A belt-driven generator stands on a mower's deck and must slide to fit and tighten its belt. With distances to the rear of the crankshaft, the generator's axis is at 244 mm and has to move 19 toward the engine and 25 away; it has a 40 mm pilot and four M6 threads on a 64 mm square in its underside, and its shaft goes down through a deck opening 90 wide. Four M8 bolts through the deck, 95 either side of the middle at 204 and 268, clamp whatever carries it. An M6 tension bolt runs level, 25 above the deck, to a fixed lug at 352, and a cover leaves 50 of height behind the generator. The belt pulls with about 300 N, in dust and vibration; 300 a year.

Sliding on the deck's own surface needs no rails, so the carrier is a flat plate with slots and one upturned tab. It is laser-cut from 3 mm S235 and folded once.

The plate is 224 wide and reaches from 166 to 301 mm. Each slot is 9 mm wide with 44 between its end centres, 25 forward of its bolt and 19 rearward: the plate moves one way while the bolt moves the other in the slot. That leaves 11 mm of metal between the slots on each side and at least 8.5 at the edges. A 40.3 mm hole centres the generator, with four 6.6 mm holes round it.

The tab is 50 wide, runs on to 316 and turns up there to 38 high, so it passes under the cover. The tension bolt goes through it at 25 above the deck. At 300 N the fold sees about 300 × 23.5 = 7 N m, or 94 MPa, which 3 mm mild steel takes.

CAD program (OpenSCAD, mm):

```openscad
// Generator bracket.

$fn = 96;

PLATE = 3;
CLEAR_6 = 6.6;  // clearance holes
CLEAR_8 = 9;
SIDES = [1, -1];  // left, right
PIN_PLAY = 0.3;
GENERATOR_Y = 244;
GENERATOR_BOLTS = 64;
GENERATOR_PILOT = 40;
SLIDE_HALF = 112;
SLIDE_ENDS = [166, 301];
SLIDE_TAB = 38;
TAB_HALF = 25;
TAB_Y = 316;
SLIDE_CORNER = 5;
BELT_FITTING = 19;  // the generator's travel toward the engine
BELT_TAKE_UP = 25;  // and away from it
SLIDE_BOLTS = [for (s = SIDES, y = [204, 268]) [s * 95, y]];
TENSION_Z = 25;
eps = 0.1;

function arc(centre, r, from, to, steps = 24) =
    [for (i = [0:steps])
        let (a = from + (to - from) * i / steps)
        centre + r * [cos(a), sin(a)]];

module slide_plate() {
    linear_extrude(PLATE)
        offset(r = SLIDE_CORNER) offset(delta = -SLIDE_CORNER)
            translate([-SLIDE_HALF, SLIDE_ENDS[0]])
                square([2 * SLIDE_HALF, SLIDE_ENDS[1] - SLIDE_ENDS[0]]);
}

// The section of the bent tab, rooted in the plate.
module folded() {
    root = SLIDE_ENDS[1] - PLATE;
    bend = [TAB_Y - 2 * PLATE, 2 * PLATE];
    polygon(concat(
        [[root, 0]],
        arc(bend, 2 * PLATE, -90, 0),
        [[TAB_Y, SLIDE_TAB], [TAB_Y - PLATE, SLIDE_TAB]],
        arc(bend, PLATE, 0, -90),
        [[root, PLATE]]
    ));
}

module plate_holes() {
    translate([0, GENERATOR_Y]) {
        circle(d = GENERATOR_PILOT + PIN_PLAY);
        for (x = SIDES, y = SIDES)
            translate([x, y] * GENERATOR_BOLTS / 2)
                circle(d = CLEAR_6);
    }
    for (p = SLIDE_BOLTS)
        translate(p)
            hull()
                for (y = [-BELT_TAKE_UP, BELT_FITTING])
                    translate([0, y])
                        circle(d = CLEAR_8);
}

module bracket() {
    difference() {
        union() {
            slide_plate();
            rotate([90, 0, 90])
                linear_extrude(2 * TAB_HALF, center = true)
                    folded();
        }
        translate([0, 0, -eps])
            linear_extrude(PLATE + 2 * eps)
                plate_holes();
        translate([0, TAB_Y + eps, TENSION_Z])
            rotate([90, 0, 0])
                cylinder(d = CLEAR_6, h = PLATE + 2 * eps);
    }
}

bracket();
```
